The whole grab hangs from one horizontal pin above its lid, and two cheeks carry that pin. Sixty a year.

Datum: the pin's axis, midway between the cheeks.

- Pin: 70 mm, the same as in the tine hinges, made for 330 mm over the cheeks' outer faces.
- Sleeve on the pin, which the crane's link pulls on: 219 mm long. It needs 220 mm between the cheeks.
- Lid: flat top, 105 mm below the axis.
- Pin collar on one outer face: 104 mm across.
- Stiffeners on the lid meet the cheeks' end edges up to 85 mm above the lid.

The crane lifts 10 t, so 49 kN per cheek. The pull may lean up to 60° from upright, in the cheek's own plane. Both bores must line up.

Pin and sleeve settle the thickness: (330 − 220) / 2 = 55 mm. That is more than the load needs, but it lets the suspension share a pin with the hinges.

At 60° the side pull is 42 kN, 105 mm above the lid. I therefore make the foot 230 mm long, which brings the bending at the weld down to about 9 MPa. The end edges rise straight for 85 mm, so that the stiffeners meet them over their full height. From there the outline runs tangent to a nose of 75 mm radius.

The nose leaves 40 mm of steel round the bore and a rim outside the 104 mm collar for its weld. The pin bears at about 13 MPa.

The cheek is flame cut from S355 plate and drilled undersize. Both cheeks are line bored together after welding to the lid, with a lead-in at each mouth.

CAD program (build123d, mm):

```python
"""Fork cheek. z runs along the pin's axis from one face of the cheek, not from midway between the two; y is up."""

from math import acos, atan2, cos, degrees, dist, radians, sin
from build123d import *

LUG_IN = 110
LUG_T = 55
LUG_OUT = LUG_IN + LUG_T
FORK_PIN_H, FORK_NOSE, FORK_HALF = 105, 75, 115
GUSSET_H = 85
HINGE_PIN = dict(d=70, grip=2 * LUG_OUT, head=80, flat=36, head_t=12, collar=104, plate=86, plate_t=10, screw=12, screw_l=30, spread=40, grease=133, end_play=3.5)


def polar(centre, radius, angle):
    return centre[0] + radius * cos(radians(angle)), centre[1] + radius * sin(radians(angle))


def bearing(a, b):
    return degrees(atan2(b[1] - a[1], b[0] - a[0]))


def tangent(a, ra, b, rb):
    """The direction of the radii to the line that touches two circles on the left of the way from a to b."""
    return bearing(a, b) + degrees(acos((ra - rb) / dist(a, b)))


def half_section(*points):
    """A turned piece's outline (radius, z), ready to revolve about Z."""
    with BuildSketch(Plane.XZ) as section:
        with BuildLine():
            Polyline(*points, close=True)
        make_face()
    return section.sketch


def pin_bore(d, length):
    """With a lead-in at each mouth."""
    return half_section((0, 0), (d / 2 + 1, 0), (d / 2, 1), (d / 2, length - 1), (d / 2 + 1, length), (0, length))


def nosed_outline(corners, centre, radius):
    """Corners in anticlockwise order, closed from the last round a nose to the first."""
    leave = polar(centre, radius, tangent(centre, radius, corners[-1], 0))
    arrive = polar(centre, radius, tangent(corners[0], 0, centre, radius))
    with BuildSketch() as plate:
        with BuildLine():
            Polyline(arrive, *corners, leave)
            TangentArc(leave, arrive, tangent=(leave[0] - corners[-1][0], leave[1] - corners[-1][1]))
        make_face()
    return plate.sketch


foot, shoulder = -FORK_PIN_H, GUSSET_H - FORK_PIN_H
with BuildPart() as cheek:
    extrude(nosed_outline([(-FORK_HALF, shoulder), (-FORK_HALF, foot), (FORK_HALF, foot), (FORK_HALF, shoulder)], (0, 0), FORK_NOSE), LUG_T)
    revolve(pin_bore(HINGE_PIN["d"], LUG_T), mode=Mode.SUBTRACT)

result = cheek.part
```
